- Stiffens the lower edge of a mower's side wall from inside, where it meets posts and stones.
- Datum: middle of the shell's front edge; x sideways, y to the rear, z from the ground.
- Wall: 4 thick, z 70 to 200, welded along its top and, at its front end, to the front wall. Its outer face runs from x 610, y 0 to x 610, y 382, then straight to x 92, y 762, where it turns into the rear wall.
- A stiffener behind the front wall fills y 4 to 44.
- Knives sweep circles of 228 radius about x 368, y 242 and about x 0, y 522, and reach up to z 92.
- Knock: 500 N on 100 mm of the lower edge.
- Wet clippings and washing water settle on any ledge.
- 400 a year, two to a mower.

Alone, the wall would bend from its top edge: 500 x 130 / (100 x 4² / 6) = 244 MPa, just past the yield of S235. A flat ledge 40 mm wide and 5 mm thick carries the knock along the wall instead. The knock lands 34.5 mm below the ledge's middle, so by leverage about the wall's top edge the ledge takes 500 x 130 / 95.5 = 681 N. Over the longer leg, some 610 mm, it sees 681 x 610 / 4 / 1,333 = 78 MPa, a third of the yield.

It follows the wall round its corner in one piece, since a joint there would sit where posts strike. Flat steel can't be bent edgewise so sharply, so the rib is laser-cut from plate. The outer corner has a 50 mm radius and stands clear of the wall's bend.

The rib is to lie with its underside at z 102, 10 mm over the knives, because its inner edge reaches over their circles. It starts behind the front stiffener.

Four 6.6 mm holes drain it. They lie on its middle line, where bending stress is least. It is welded in and powder coated.

CAD program (build123d, mm):

```python
"""Side rib. The origin lies 888 in front of the shell's front edge, and z = 0 is the middle of the rib's thickness, 104.5 above the ground."""

from build123d import *

PLATE = 5
SHELL_W = 1220
SHELL_L = 762
SHELL_FRONT = 888
SHELL_SIDE = 1270
SHELL_TAIL = 92
SKIRT_T = 4
SHELL_BACK = SHELL_FRONT + SHELL_L
RIB_W = 40
CLEAR = {3: 3.4, 4: 4.5, 5: 5.5, 6: 6.6, 8: 9, 10: 11, 12: 13.5, 16: 16.5}
Z = Vector(0, 0, 1)
DOWN = (Align.CENTER, Align.CENTER, Align.MAX)
CUT = Mode.SUBTRACT


def outline(points, radius=0):
    """A face through its corners; a third number is that corner's own radius."""
    with BuildSketch() as face:
        Polygon(*[p[:2] for p in points], align=None)
        for p in points:
            if r := p[2] if len(p) > 2 else radius:
                fillet(face.vertices().sort_by_distance((p[0], p[1], 0))[0], r)
    return face.sketch


def shifted(points, by):
    """An open line moved to its left."""
    ways = [(Vector(*b) - Vector(*a)).normalized() for a, b in zip(points, points[1:])]
    moved = [Vector(*p) + Z.cross(a + b) * (by / (1 + a.dot(b))) for p, a, b in zip(points, ways[:1] + ways, ways + ways[-1:])]
    return [(p.X, p.Y) for p in moved]


def strip(points, t, r=None):
    """A band of width t to the left of an open line; r is the inner radius at its corners."""
    r, ways = r or t, [Vector(*b) - Vector(*a) for a, b in zip(points, points[1:])]
    radii = [(0, 0), *[(r + t, r) if a.cross(b).Z > 0 else (r, r + t) for a, b in zip(ways, ways[1:])], (0, 0)]
    right, left = ([(*p, pair[k]) for p, pair in zip(face, radii)] for k, face in enumerate((points, shifted(points, t))))
    return outline(right + left[::-1])


def drill(places, d, depth):
    with Locations(*places):
        Cylinder(d / 2, depth, align=DOWN, mode=CUT)


SHELL_LINE = [(SHELL_W / 2, SHELL_FRONT + SKIRT_T), (SHELL_W / 2, SHELL_SIDE), (SHELL_TAIL, SHELL_BACK)]
SIDE_RIB_LINE = [(SHELL_W / 2, SHELL_FRONT + SKIRT_T + RIB_W), SHELL_LINE[1], [b + 0.05 * (a - b) for a, b in zip(*SHELL_LINE[1:])]]
RIB_MIDDLE = [Vector(p) for p in shifted(SIDE_RIB_LINE, SKIRT_T + RIB_W / 2)]
RIB_DRAINS = [Pos(a + (b - a) * share + Z * PLATE / 2) for a, b in zip(RIB_MIDDLE, RIB_MIDDLE[1:]) for share in (0.2, 0.8)]

with BuildPart() as rib:
    extrude(strip(shifted(SIDE_RIB_LINE, SKIRT_T), RIB_W, 10), amount=PLATE / 2, both=True)
    drill(RIB_DRAINS, CLEAR[6], PLATE)

result = rib.part
```
